A robot's head has a dark face with a depth camera behind it. The face must look black yet let the camera's infrared through.

Datum: head tilt axis on the middle plane; y rearward, z up, mm.
- Outer skin, as half width and front: z -50: 65, -117; z 0: 72, -124; z 55: 76, -126; z 105: 75, -121; z 127: 70, -111; z 143: 58, -93. Sections are rounded rectangles.
- Lower and rear edge, against the head shell, seen from the side: (-100,-46), (-42,-27), (-28,15), (-12,110), corners rounded.
- Upper edge, against a lift-off crown: straight from (-12,104) to (-110,156).
- Camera: 90 wide, z 70 to 95, front at y -96.5, looking forward.
- It stays on when the crown comes off.
- No load; indoors, wiped clean. 30 a year.

Infrared decides the material. Filled or powder-printed plastic scatters it, so the visor is printed in clear resin, sanded and polished on both sides, then lacquered with a black that passes infrared. A mould for a clear double-curved part would cost far too much for 30 a year.

The wall is 2.5 mm in front of the camera and about 2.8 round the front corners, its inner surface following the outer one. Above z 127 it thickens to about 3.7 at the upper edge, but that lies over 70° above the camera's axis, out of its view. Near-parallel faces bend the camera's view little; a wall of changing thickness would act as a lens. Polishing by hand still leaves some error, so each camera has to be calibrated behind its own visor.

The part has no bosses, ribs or holes, since each would show through or stand in the view. Its edges are plain cuts along the two seam lines, and the lower and rear one is bonded to the head shell. The upper edge is cut back by 0.3 mm from its line, on which the crown ends: with no gap, the painted crown would rub or ride on the visor. It reaches round both sides to y -12 at the top, so no seam crosses the camera's field.

The model, in CadQuery:

```python
"""Visor."""

import math
import cadquery as cq

WALL = 2.5  # printed covers
SKULL = [(-68, 58, -108, 30, 3), (-50, 65, -117, 45, 3), (0, 72, -124, 72, 3.2), (55, 76, -126, 96, 3.2), (105, 75, -121, 99, 3.2),
         (127, 70, -111, 93, 3), (143, 58, -93, 75, 2.8), (153, 40, -67, 47, 2.5), (158, 14, -30, 10, 2.2)]
VISOR_LINE = [(-150, -52), (-100, -46, 60), (-42, -27, 22), (-28, 15, 60), (-12, 110, 12), (130, 130)]
BROW_LINE = [(-12, 104), (-110, 156)]
BROW_GAP = 0.3  # the visor stands back from the painted crown
FAR = 900


def smooth(rows, count):
    """Rows at even steps on curves through the given ones, without overshoot."""
    steps = [math.hypot(b[0] - a[0], max(abs(v - u) for u, v in zip(a[1:], b[1:]))) for a, b in zip(rows, rows[1:])]
    rates = [[(v - u) / h for u, v in zip(a, b)] for a, b, h in zip(rows, rows[1:], steps)]
    slopes = [rates[0], *([2 * p * q / (p + q) if p * q > 0 else 0 for p, q in zip(a, b)] for a, b in zip(rates, rates[1:])), rates[-1]]
    out = []
    for i in range(count):
        s, k = i * sum(steps) / (count - 1), 0
        while k < len(steps) - 1 and s > steps[k]:
            s, k = s - steps[k], k + 1
        t, h = s / steps[k], steps[k]
        out.append([(1 + 2 * t) * (1 - t) ** 2 * a + t * (1 - t) ** 2 * h * p + t * t * (3 - 2 * t) * b + t * t * (t - 1) * h * q
                    for a, b, p, q in zip(rows[k], rows[k + 1], slopes[k], slopes[k + 1])])
    return out


def oval(z, half, front, back, n, spots=24):
    """A closed section: n = 2 is an ellipse, n = 4 nearly square."""
    turns = [math.tau * (k / 480 + 1 / 8) for k in range(481)]
    fine = [cq.Vector(half * math.copysign(abs(math.cos(t)) ** (2 / n), math.cos(t)),
                      (front + back) / 2 + (back - front) / 2 * math.copysign(abs(math.sin(t)) ** (2 / n), math.sin(t)), z) for t in turns]
    run = [0]
    for a, b in zip(fine, fine[1:]):
        run.append(run[-1] + (b - a).Length)
    points, i = [], 0
    for k in range(spots):
        s = run[-1] * k / spots
        while run[i + 1] <= s:
            i += 1
        points.append(fine[i] + (fine[i + 1] - fine[i]) * ((s - run[i]) / (run[i + 1] - run[i])))
    return cq.Wire.assembleEdges([cq.Edge.makeSpline(points, periodic=True, parameters=list(range(spots + 1)))])


def limb(rows, inset=0, ends=(0, 0), count=9):
    """A smooth body through rows; with an inset, the room inside it. ends moves the first and the last row."""
    out = []
    for k, (z, half, front, back, n) in enumerate(rows):
        a, b = rows[max(k - 1, 0)], rows[min(k + 1, len(rows) - 1)]
        gap = [inset * min(math.hypot(1, (b[i] - a[i]) / (b[0] - a[0])), 2.2) for i in (1, 2, 3)]
        out.append((z + (ends[0] if k == 0 else ends[1] if k == len(rows) - 1 else 0), half - gap[0], front + gap[1], back - gap[2], n))
    return cq.Solid.makeLoft([oval(*row) for row in smooth(out, count)])


def skull_body(inset=0):
    rows = [(z - inset * (z > 135) * (z - 125) / 33, *rest) for z, *rest in SKULL]
    return limb(rows, inset, (-1 if inset else 0, 0), 20)


def skull_shell():
    return cq.Workplane(obj=skull_body()).cut(cq.Workplane(obj=skull_body(WALL)))


def visor_zone():
    corners = [*VISOR_LINE, (130, 200), (-150, 200)]
    zone = cq.Workplane("YZ").polyline([c[:2] for c in corners]).close().extrude(FAR, both=True)
    for y, z, *radius in corners:
        if radius:
            zone = zone.edges(cq.selectors.NearestToPointSelector((0, y, z))).fillet(radius[0])
    return zone


def make_visor():
    """The visor itself."""
    (y0, z0), (y1, z1) = BROW_LINE
    below_brow = (
        cq.Workplane("YZ")
        .polyline([(y0, z0), (y1, z1), (-200, z1), (-200, -100), (y0, -100)])
        .close()
        .offset2D(-BROW_GAP)
        .extrude(FAR, both=True)
    )
    return skull_shell().intersect(visor_zone()).intersect(below_brow)


result = make_visor()
```
